- Right-hand cover of a delivery robot's cabinet, z 263 to 959. Datum: floor under the drive axle's middle; x right as seen from the front, y aft, mm.
- Outside: x 215, front corner radius 140, rear corner 70.
- Frame: slotted uprights with faces at x 197, y −30 and 140; M5 nuts at z 380 and 860, button heads 2.75 high.
- A 2 mm panel, 248.8 × 601.8 with 29.4 mm corners, centred at y 45, z 627.5, lies flush over the screws. Halfway up its rear edge is a fingernail notch, 2.5 deep and 30 long. Its four magnets, 10 long, must touch their heads.
- Door leaves end at y −134.5 and z 925, with a 58 mm top corner.
- Brow strip ahead of y −196; rear skin from the middle of the rear corner.
- With the panel off, a thumb must reach through at y −54, z 585.5 and 905.5.
- Wiped and knocked by trolleys.
- 1,000 yearly.

Nothing on the visible side may show a screw, yet the skin must come off for service. The panel solves that if the skin gives it a pocket, so the 3 mm ABS wall steps in by 2 mm there and keeps its thickness behind.

Four wells run from the pocket to the uprights. Their floors are 3.25 mm thick, so that the screw heads end at x 203, exactly where the magnets do. Two 25 mm holes under the panel let a thumb through.

The mould opens sideways, which forms pocket and wells without slides. The door opening is cut at y −132.5 and z 927, for a 2 mm gap round the leaves.

The long rear seam would bow, so an upright rib, 9 mm deep, runs beside it. It is 1.8 mm thick, 0.6 of the wall, to avoid a sink mark outside. A slot at the pocket's rear edge lets a fingernail lift the panel.

ABS cracks from sharp inside corners when a trolley knocks it. So the inside of the skin has radii of 0.8 mm at the roots of the wells, along the rib and where the wall steps; the rib's two ends, 1.8 mm wide, get the same radius by hand in the mould. Round the pocket's floor the radius is 0.5 mm, within the panel's 0.6 mm gap: at 0.8 mm the panel's edge would ride up on it.

CAD program (CadQuery, mm):

```python
"""Right skin."""

from math import asin, cos, degrees, radians, sin, sqrt, tan
import cadquery as cq

CLEAR = {3: 3.4, 3.5: 3.9, 4: 4.5, 5: 5.5, 6: 6.6, 8: 9}  # clearance holes by screw size
LENGTH, WIDTH = 510, 430
BOW_R, NOSE_R, TAIL_R = 330, 140, 70
SIDE_X, END_Y = WIDTH / 2, LENGTH / 2
BOW_Y, NOSE_X = BOW_R - END_Y, SIDE_X - NOSE_R
BOW_ANGLE = degrees(asin(NOSE_X / (BOW_R - NOSE_R)))
NOSE_Y = BOW_Y - (BOW_R - NOSE_R) * cos(radians(BOW_ANGLE))
TAIL_X, TAIL_Y = SIDE_X - TAIL_R, END_Y - TAIL_R
FAR = 300  # reaches past every cover
WALL = 3
SEAM = 0.4
DRAFT = 0.6  # degrees by which the rib's sides lean
ROOT_R = 0.8  # inside corners at the wells, the rib and the wall's step
POCKET_R = 0.5  # round the pocket's floor, within the gap round the panel
WELL_D, WELL_WALL = 11, 2.5  # wells that sink the screws of a cover
TIER = 320
TIERS = (0, TIER)
PROFILE, UPRIGHT_X, UPRIGHT_Y = 20, 187, (-30, 140)
FRAME_X = UPRIGHT_X + PROFILE / 2
CABINET_Z, SKIN_TOP = 263, 959
JAMB_Y, OPENING_TOP, OPENING_R = -132.5, 927, 60
BROW_Y = -196  # a seam parts the brow from the side skins, so that each leaves its mould
PANEL_Y = (-80, 170)
PANEL_Z = (326, 929)
PANEL_R = 30
PANEL_T = 2
SKIN_SCREW_Z = (380, 860)
SKIN_FLOOR = 3.25
PANEL_NOTCH = (2.5, 30)  # for a fingernail, in the rear edge
RIB_T = 1.8
RIB_H = 9
RIB_Z = (290, 945)
SIDE_RIB_Y = 222
HINGE_T = 4
HIGH_ARM_Z = 587.5
RELEASE_Y, RELEASE_Z, RELEASE_HOLE = -54, HIGH_ARM_Z - HINGE_T / 2, 25

SCREWS = [(y, z) for y in UPRIGHT_Y for z in SKIN_SCREW_Z]
STEP_X = SIDE_X - WALL - PANEL_T  # inside of the wall behind the panel


def polar(x, y, r, angle):
    """The point at this radius and angle from a centre."""
    return x + r * cos(radians(angle)), y + r * sin(radians(angle))


def skin(inset, z0, z1):
    """The right half of the body between two heights, moved inward by inset."""
    bow, nose, tail = BOW_R - inset, NOSE_R - inset, TAIL_R - inset
    return (
        cq.Workplane("XY", origin=(0, 0, z0))
        .moveTo(0, BOW_Y - bow)
        .threePointArc(polar(0, BOW_Y, bow, 270 + BOW_ANGLE / 2), polar(0, BOW_Y, bow, 270 + BOW_ANGLE))
        .threePointArc(polar(NOSE_X, NOSE_Y, nose, 315 + BOW_ANGLE / 2), (SIDE_X - inset, NOSE_Y))
        .lineTo(SIDE_X - inset, TAIL_Y)
        .threePointArc(polar(TAIL_X, TAIL_Y, tail, 45), (TAIL_X, END_Y - inset))
        .lineTo(0, END_Y - inset)
        .close()
        .extrude(z1 - z0)
    )


def cone(x, y, z, d, length, draft):
    """A round body along x that starts at diameter d and widens by draft."""
    return cq.Workplane(
        obj=cq.Solid.makeCone(d / 2, d / 2 + length * tan(radians(draft)), length, cq.Vector(x, y, z), cq.Vector(1, 0, 0))
    )


def block(x, y, z):
    """A box between pairs of coordinates."""
    return (
        cq.Workplane("XY")
        .box(x[1] - x[0], y[1] - y[0], z[1] - z[0], centered=False)
        .translate((x[0], y[0], z[0]))
    )


def opening():
    """The door opening, with its rounded top corner."""
    return block((-FAR, FAR), (-FAR, JAMB_Y), (0, OPENING_TOP)).edges(">Y and >Z").fillet(OPENING_R)


def tail_sector(grow):
    """The part of the skin between the middles of the two rear corners."""
    x, reach = TAIL_X + grow * sqrt(2), 2 * TAIL_R
    return (
        cq.Workplane("XY", origin=(0, 0, CABINET_Z))
        .polyline([(x, TAIL_Y), (x + reach, TAIL_Y + reach), (-x - reach, TAIL_Y + reach), (-x, TAIL_Y)])
        .close()
        .extrude(SKIN_TOP - CABINET_Z)
    )


def panel(x, grow, thickness):
    """A plate with the side panel's outline, widened by grow."""
    return (
        cq.Workplane("YZ", origin=(x, sum(PANEL_Y) / 2, sum(PANEL_Z) / 2))
        .rect(PANEL_Y[1] - PANEL_Y[0] + 2 * grow, PANEL_Z[1] - PANEL_Z[0] + 2 * grow)
        .extrude(thickness)
        .edges("|X")
        .fillet(PANEL_R + grow)
    )


def rib(x, y):
    """An upright rib that stands out from the inside of a skin."""
    return (
        cq.Workplane(cq.Plane(origin=(x + 1.5, y, sum(RIB_Z) / 2), xDir=(0, 0, 1), normal=(-1, 0, 0)))
        .rect(RIB_Z[1] - RIB_Z[0], RIB_T)
        .extrude(RIB_H + 1.5, taper=DRAFT)
    )


def tail_reach(offset):
    """How far the inside of a rear corner lies from its centre one way, at that offset the other way."""
    return sqrt((TAIL_R - WALL) ** 2 - offset**2)


part = (
    skin(0, CABINET_Z, SKIN_TOP)
    .cut(skin(WALL, CABINET_Z, SKIN_TOP))
    .intersect(block((0, FAR), (BROW_Y, FAR), (CABINET_Z, SKIN_TOP)))
    .cut(opening())
    .cut(tail_sector(SEAM / 2))
)

# where the wall steps
part = part.union(panel(STEP_X, WALL, PANEL_T))
part = part.edges(
    cq.selectors.BoxSelector(
        (SIDE_X - WALL - 0.1, PANEL_Y[0] - WALL - 1, PANEL_Z[0] - WALL - 1),
        (SIDE_X - WALL + 0.1, PANEL_Y[1] + WALL + 1, PANEL_Z[1] + WALL + 1),
    )
).fillet(ROOT_R)

# the outsides of the screw wells, whose floors bear on the frame
for y, z in SCREWS:
    part = part.union(cone(FRAME_X, y, z, WELL_D + 2 * WELL_WALL, SIDE_X - FRAME_X - WALL, 1))
part = part.edges(
    cq.selectors.BoxSelector(
        (STEP_X - 0.1, UPRIGHT_Y[0] - 10, SKIN_SCREW_Z[0] - 10),
        (STEP_X + 0.1, UPRIGHT_Y[1] + 10, SKIN_SCREW_Z[1] + 10),
    )
).fillet(ROOT_R)

# the rib's short ends are rounded by hand in the mould
rib_x = TAIL_X + tail_reach(SIDE_RIB_Y - TAIL_Y)
part = part.union(rib(rib_x, SIDE_RIB_Y))
part = part.edges(
    cq.selectors.BoxSelector(
        (rib_x - 2, SIDE_RIB_Y - 2, sum(RIB_Z) / 2 - 10),
        (rib_x + 2, SIDE_RIB_Y + 2, sum(RIB_Z) / 2 + 10),
    )
).fillet(ROOT_R)

# the side panel's pocket
part = part.cut(panel(SIDE_X - PANEL_T, 0, PANEL_T + 1).faces("<X").edges().fillet(POCKET_R))

# the hollows of the screw wells, with the holes through their floors
for y, z in SCREWS:
    part = part.cut(cone(FRAME_X + SKIN_FLOOR, y, z, WELL_D, SIDE_X - FRAME_X - WALL, 1))
part = part.cut(
    cq.Workplane("YZ", origin=(FRAME_X, 0, 0)).pushPoints(SCREWS).circle(CLEAR[5] / 2).extrude(SKIN_FLOOR)
)

# a slot that lets a fingernail behind the panel's notch
mid_z, notch = sum(PANEL_Z) / 2, PANEL_NOTCH[1] / 2
part = part.cut(
    block((STEP_X, SIDE_X - PANEL_T), (PANEL_Y[1] - 9, PANEL_Y[1] - 1), (mid_z - notch, mid_z + notch))
)

# holes for a thumb, which pushes a door's hinge arm behind it to open the door by hand
part = part.cut(
    cq.Workplane("YZ", origin=(STEP_X, 0, 0))
    .pushPoints([(RELEASE_Y, RELEASE_Z + dz) for dz in TIERS])
    .circle(RELEASE_HOLE / 2)
    .extrude(WALL)
)

result = part
```
